Inside the upper shell of a window cleaning robot, this piece holds the supply cord's soft collar in its hole. The datum is the hole's axis, at the flat inner end of its boss, which is 10.4 mm across with a bore of 7.4 mm. Below that face the collar has a neck 2 mm high between shoulders of 7.2 mm; the neck is 5.2 mm across its flats, rounded toward the front at a radius of 2.6 mm, and its flats run out to the rear. Two bosses of 4.6 mm, cored for 2.2 mm tapping screws, end level with the datum face 10 mm to the left and right. A battery begins 7.7 mm to the front. The cord is pulled outward with up to 60 N and sometimes pushed inward. Yearly need: 60,000.

A closed hole can't pass the 7.2 mm head and still grip a 5.2 mm neck, so the clamp is a fork. It slides onto the neck from the front once the collar is in place. The slot is 5.25 mm wide, and its flat sides keep the collar from turning.

The plate is 2 mm thick, to fill the neck's height. An outward pull presses the collar's head against the plate and the plate against the boss, whose bore begins only about 1 mm outside the neck. The screws carry nothing then; they work only when the cord is pushed inward.

The outline is 27 x 10.5 mm with 3 mm corners. It leaves 3.9 mm of material in front of the slot's round end and stops 1.2 mm short of the battery. Two holes of 2.4 mm clear the screws. As a flat piece of ABS it lies wholly in one mould half, under a plain plate.

The model, in FreeCAD:

```python
"""Cord clamp. The origin is on the hole's axis at the plate's lower face, 2 mm below the brief's datum; +y points to the front."""

import FreeCAD as App
import Part
from FreeCAD import Vector

PLATE = 2  # the clamp's thickness, which fills the neck's height
SMALL_CLEAR = 2.4
CORD_Y = -107.5
COLLAR_D = 7.2
COLLAR_NECK = 5.2
CLAMP_SCREWS = [(10, CORD_Y), (-10, CORD_Y)]


def rounded(x0, x1, y0, y1, radius):
    box = Part.makeBox(x1 - x0, y1 - y0, PLATE, Vector(x0, y0, 0))
    corners = [e for e in box.Edges if e.BoundBox.ZLength > PLATE / 2]
    return box.makeFillet(radius, corners)


def collar_neck(more):
    """Round toward the front, with two flats that key it in the clamp."""
    r = (COLLAR_NECK + more) / 2
    front = Part.Arc(Vector(r, 0, 0), Vector(0, r, 0), Vector(-r, 0, 0)).toShape()
    flats = Part.makePolygon([
        Vector(-r, 0, 0),
        Vector(-r, -COLLAR_D, 0),
        Vector(r, -COLLAR_D, 0),
        Vector(r, 0, 0),
    ])
    plan = Part.Wire([front] + flats.Edges)
    return Part.Face(plan).extrude(Vector(0, 0, PLATE))


clamp = rounded(-CLAMP_SCREWS[0][0] - 3.5, CLAMP_SCREWS[0][0] + 3.5, -4, 6.5, 3)
clamp = clamp.cut(collar_neck(0.05))
for x, _ in CLAMP_SCREWS:
    clamp = clamp.cut(Part.makeCylinder(SMALL_CLEAR / 2, PLATE, Vector(x, 0, 0)))

result = clamp
Part.show(result)
```
